- In a sewing machine's feed, passes the rear feed bar's stroke to the front feed lever. The user tilts it to change the ratio between the two.
- Datum: a 5 mm pin fixed in the rear feed bar, on which the link pivots.
- A hardened 4 mm pin, 6 mm long, must be carried firmly 44 mm from the datum; it drives the front lever.
- Between them, on the same line, a 4 mm pin on the user's adjuster sets the tilt. As the bar feeds and settings change, it lies between 26 and 32 mm from the datum.
- Load: 41 N along the link, reversing 1,444 times a minute.
- Space across the link: 2.7 mm.
- Play at the pivot goes into the stitch; play at the tilting pin matters less.
- 30,000 a year, oiled by hand.

Three points on one line make a straight strap, stamped from DC01. It is 2.5 mm thick to run in the gap and 11 mm wide.

The pivot passes on the whole stroke, so its eye is case-hardened and ground to 5.03 mm. The tilting pin only guides, and 4.1 mm is close enough for its slot. The slot's end centres lie 24 and 33.5 mm from the pivot, beyond the pin's range at both ends. It is hardened too, because the pin rubs there at every stitch.

The far hole is reamed to 3.98 mm so that the drive pin presses in. That end stays soft, as a hard rim could crack under the press fit.

Beside the slot 6.9 × 2.5 = 17 mm² remains, so 41 N gives 2.4 MPa.

The part in CadQuery (millimetres):

```python
"""Differential link."""

from math import cos, dist, radians, sin
import cadquery as cq

FINE = 0.03
GRIP = 0.02
PLATE_T = 2.5
CONTROL_THROW = 4
FRONT_FEED = dict(pivot=(138, 44), feed_arm=180, neutral=15)
FEED_ARM_R = 48
CONTROL_ARM_R = 24
RATIO_PIVOT = (118, 44)
RATIO_L = 44


def polar(p, r, angle):
    return p[0] + r * cos(radians(angle)), p[1] + r * sin(radians(angle))


turn = FRONT_FEED["neutral"] * CONTROL_THROW / CONTROL_ARM_R
fulcrum = polar(FRONT_FEED["pivot"], FEED_ARM_R, FRONT_FEED["feed_arm"] + turn)

RATIO_EYE = 5 + FINE

r = dist(RATIO_PIVOT, fulcrum)

result = (
    cq.Workplane("XY")
    .moveTo(RATIO_L / 2, 0)
    .slot2D(RATIO_L + 11, 11)
    .extrude(PLATE_T)
    .moveTo(0, 0)
    .circle(RATIO_EYE / 2)
    .extrude(PLATE_T, combine="cut")
    .moveTo(RATIO_L, 0)
    .circle((4 - GRIP) / 2)
    .extrude(PLATE_T, combine="cut")
    .moveTo(r + (5.5 - 4) / 2, 0)
    .slot2D(4 + 5.5 + 4.1, 4.1)
    .extrude(PLATE_T, combine="cut")
)
```
